On top of a sealed transformer's oil gauge sits a relief valve; this part is its body and seat. Heights are from the gauge tube's top face. The tube is 48.3 mm across and tapped M42 × 1.5, 15 mm deep.

- At -12.5 mm the body holds down a gasket, 33.5 to 40.5 mm across, and stops the 4 mm float stem on the axis.
- The disc seals with a 25 × 3 mm O-ring centred at 12 mm. It has a 28.5 mm pilot below, is 33 mm across above, and lifts 7 mm. A spring holds it with 17.7 N; it must open at 25 kPa.
- The cap is tapped M44 × 1.5 from 22 mm up to its roof at 31 mm.
- Oil arrives through 450 mm².
- Air is bled past a 4 mm ball under an M5 × 5 screw.

Outdoors, oil to 100 °C. 600 a year.

The seat must stay tight outdoors for years, then pass oil freely. I turn it from brass C360, which does not rust and suits this much drilling, and chrome it.

A 52 mm collar lands on the tube, so the 12.5 mm spigot squeezes the gasket by a set amount. The seat is a cone at 30° to the axis, from 31 down to 29 mm, which centres the O-ring. It seals on a circle of about 30 mm: 17.7/707 = 0.025 MPa. The 29 mm throat guides the pilot.

Four 12 mm ports give 4 × 113 = 452 mm², close to what the tube delivers. They stay inside 32 mm, clear of the gasket, and leave an 8 mm land in the middle for the float stem.

Above the seat a cage bored 37 mm clears the disc by 2 mm all round. Its eight 9 mm vents, 509 mm² in all, lie below the cap's thread. A 1.5 mm hole leads from the throat to the bleed ball.

The model, in build123d:

```python
"""Valve seat. Four ports lead to the throat under the conical seat, eight vents out of the cage above it; a ball under a side screw bleeds the air."""

from math import radians, tan
from build123d import *

SEAT_THREAD = 42
SEAT_SPIGOT = 12.5
SEAT_D = 52
SEAT_H = 12
THROAT_D, THROAT_Z, PORT_D, PORT_R, PORT_TOP, CAGE_BORE = 29, -4, 12, 10, -2, 37  # heights above the tube's end
PORTS, VENTS, VENT_D, VENT_Z, SEAT_EDGE = 4, 8, 9, 17, 2
HOOD_THREAD = 44
HOOD_ROOF = 31
SEAT_MOUTH = 31
SEAT_CONE = 30
BLEED_TAPPED = 6.5
BLEED_DRILLED = 8.1
BLEED_HOLE = 1.5
RELIEF_RING_BORE = 25
RELIEF_CORD = 3
SEAT_CONE_Z, RING_CONE_Z = (SEAT_H - (SEAT_MOUTH - d) / 2 / tan(radians(SEAT_CONE)) for d in (THROAT_D, RELIEF_RING_BORE + RELIEF_CORD))
COARSE, FINE = {4: 0.7, 5: 0.8, 6: 1, 12: 1.75}, 1.5  # pitches
RELIEF_DEPTH, RELIEF_WIDTH = 0.8, 2  # of a thread's relief groove, in pitches
DRILL_POINT = 0.3  # in diameters
HANGING = (Align.CENTER, Align.CENTER, Align.MAX)
REAR = (0, 1, 0)
RIGHT = (1, 0, 0)


def outline(corners, plane=Plane.XZ):
    """A closed sketch through corners (u, v); a third number is that corner's radius."""
    with BuildSketch(plane) as sketch:
        Polygon(*[corner[:2] for corner in corners], align=None)
        for u, v, radius in (corner for corner in corners if len(corner) == 3):
            fillet(sketch.vertices().sort_by_distance((u, v, 0))[0], radius)
    return sketch.sketch


def turned(corners):
    """A round piece from its section's corners (radius, z)."""
    with BuildPart() as piece:
        revolve(outline(corners), Axis.Z)
    return piece.part


def threaded(d, pitch, shoulder, tip):
    """The corners of an outside thread's section, from the relief at its shoulder to the chamfer at its tip."""
    way, depth = (1 if tip > shoulder else -1), RELIEF_DEPTH * pitch
    start = shoulder + way * RELIEF_WIDTH * pitch
    return [(d / 2 - depth, shoulder), (d / 2 - depth, start), (d / 2, start), (d / 2, tip - way * depth), (d / 2 - depth, tip)]


def blind_thread(d, pitch, tapped, drilled):
    """A tapped hole under z = 0, with its core hole and the drill's point."""
    core = (d - pitch) / 2
    return turned([(0, 0), (0, -drilled - DRILL_POINT * 2 * core), (core, -drilled), (core, -tapped), (d / 2, -tapped), (d / 2, 0)])


def blind_hole(diameter, depth):
    """A hole drilled upward from z = 0, with the drill's point."""
    return turned([(0, 0), (diameter / 2, 0), (diameter / 2, depth), (0, depth + DRILL_POINT * diameter)])


def valve_seat_blank():
    r, cage, edge = SEAT_D / 2, HOOD_THREAD / 2, RELIEF_DEPTH * FINE
    return turned([(0, -SEAT_SPIGOT), *threaded(SEAT_THREAD, FINE, 0, -SEAT_SPIGOT)[::-1], (r, 0), (r, SEAT_H - SEAT_EDGE), (r - SEAT_EDGE, SEAT_H), (cage, SEAT_H),
                   (cage, HOOD_ROOF - edge), (cage - edge, HOOD_ROOF), (CAGE_BORE / 2, HOOD_ROOF), (CAGE_BORE / 2, SEAT_H),
                   (SEAT_MOUTH / 2, SEAT_H), (THROAT_D / 2, SEAT_CONE_Z), (THROAT_D / 2, THROAT_Z), (0, THROAT_Z)])


r, cage = SEAT_D / 2, HOOD_THREAD / 2
with BuildPart() as piece:
    add(valve_seat_blank())
    with Locations((0, 0, -SEAT_SPIGOT)), PolarLocations(PORT_R, PORTS):
        add(blind_hole(PORT_D, SEAT_SPIGOT + PORT_TOP), mode=Mode.SUBTRACT)
    with Locations((0, 0, VENT_Z)), PolarLocations(cage, VENTS), Locations(Plane.YZ):
        Cylinder(VENT_D / 2, VENT_D, align=HANGING, mode=Mode.SUBTRACT)
    with Locations(Plane((r, 0, SEAT_H / 2), REAR, RIGHT)):
        add(blind_thread(5, COARSE[5], BLEED_TAPPED, BLEED_DRILLED), mode=Mode.SUBTRACT)
        Cylinder(BLEED_HOLE / 2, r, align=HANGING, mode=Mode.SUBTRACT)

result = piece.part
```
